A toy's paw joint needs something springy to hold it at each quarter turn and let a child move it with less than 0.25 N m. The joint's drum is 18 mm across and 7.2 mm wide, with four V notches 0.75 mm deep, rounded to 0.6 mm at the bottom, whose ramps rise at 35°. Beside it are two pockets, facing each other, 30 mm apart at their mouths and 33.2 mm at their ends, 7.1 mm deep, with back walls 11 mm from the drum's axis and inner walls at 9 mm. The drum is pushed in along its axis after this part is in place. It stays loaded for years in a warm or cold room, and 400,000 are needed a year.

Since it is always under load, creep decides the material. Acetal holds a preload better than ABS and slides well on the drum. 

The part is a straight leaf, 33 mm long, 7 mm wide and 1.6 mm thick, lying free in the pockets. With supports 30 mm apart its rate is 48 x 2,700 x 2.39 / 30³ = 11.5 N/mm. The nose has a radius of 1.3 mm and is placed so that the leaf is bent by 0.6 mm in a notch and by 1.2 mm between notches. That gives 7 and 14 N, and a largest strain of 6 x 1.6 x 1.2 / 30² = 1.3 %. With friction, turning takes 14 x tan(35° + 11°) x 9 mm = 0.13 N m.

Both ends of the nose are bevelled. The drum therefore pushes it aside on the way in, and the leaf fits either way up. It is injection moulded from one end, so that the melt runs along the leaf.

The part in CadQuery (millimetres):

```python
"""Click spring. A leaf whose nose drops into the hub's notches; about the pivot, nose on +x."""

import cadquery as cq

DRUM_D = 18
NOTCH_DEPTH = 0.6
CLICK_AT = 9.4
CLICK_LONG = 33
CLICK_T = 1.6
CLICK_WIDE = 7
CLICK_NOSE, CLICK_PRELOAD, CLICK_BEVEL = 1.3, 0.6, 1.4

# It lies free on its two ends and is drawn straight, with its nose in the hub by the preload
tip = DRUM_D / 2 - NOTCH_DEPTH - CLICK_PRELOAD
leaf = (
    cq.Workplane("XY")
    .box(CLICK_T, CLICK_LONG, CLICK_WIDE, centered=(False, True, False))
    .translate((CLICK_AT, 0, 0))
)
nose = (
    cq.Workplane("XY")
    .moveTo(tip + CLICK_NOSE + CLICK_T, CLICK_NOSE)
    .lineTo(tip + CLICK_NOSE, CLICK_NOSE)
    .threePointArc((tip, 0), (tip + CLICK_NOSE, -CLICK_NOSE))
    .lineTo(tip + CLICK_NOSE + CLICK_T, -CLICK_NOSE)
    .close()
    .extrude(CLICK_WIDE)
)

# Both ends of the nose are bevelled, so that the hub pushes it aside as it goes in
bevel = (
    cq.Workplane("XZ")
    .polyline([
        (tip + CLICK_BEVEL, 0),
        (tip - CLICK_BEVEL / 2, 2 * CLICK_BEVEL),
        (tip - CLICK_BEVEL / 2, 0),
    ])
    .close()
    .extrude(CLICK_T, both=True)
)
spring = leaf.union(nose).cut(bevel).cut(bevel.mirror("XY", (0, 0, CLICK_WIDE / 2)))

result = spring
```
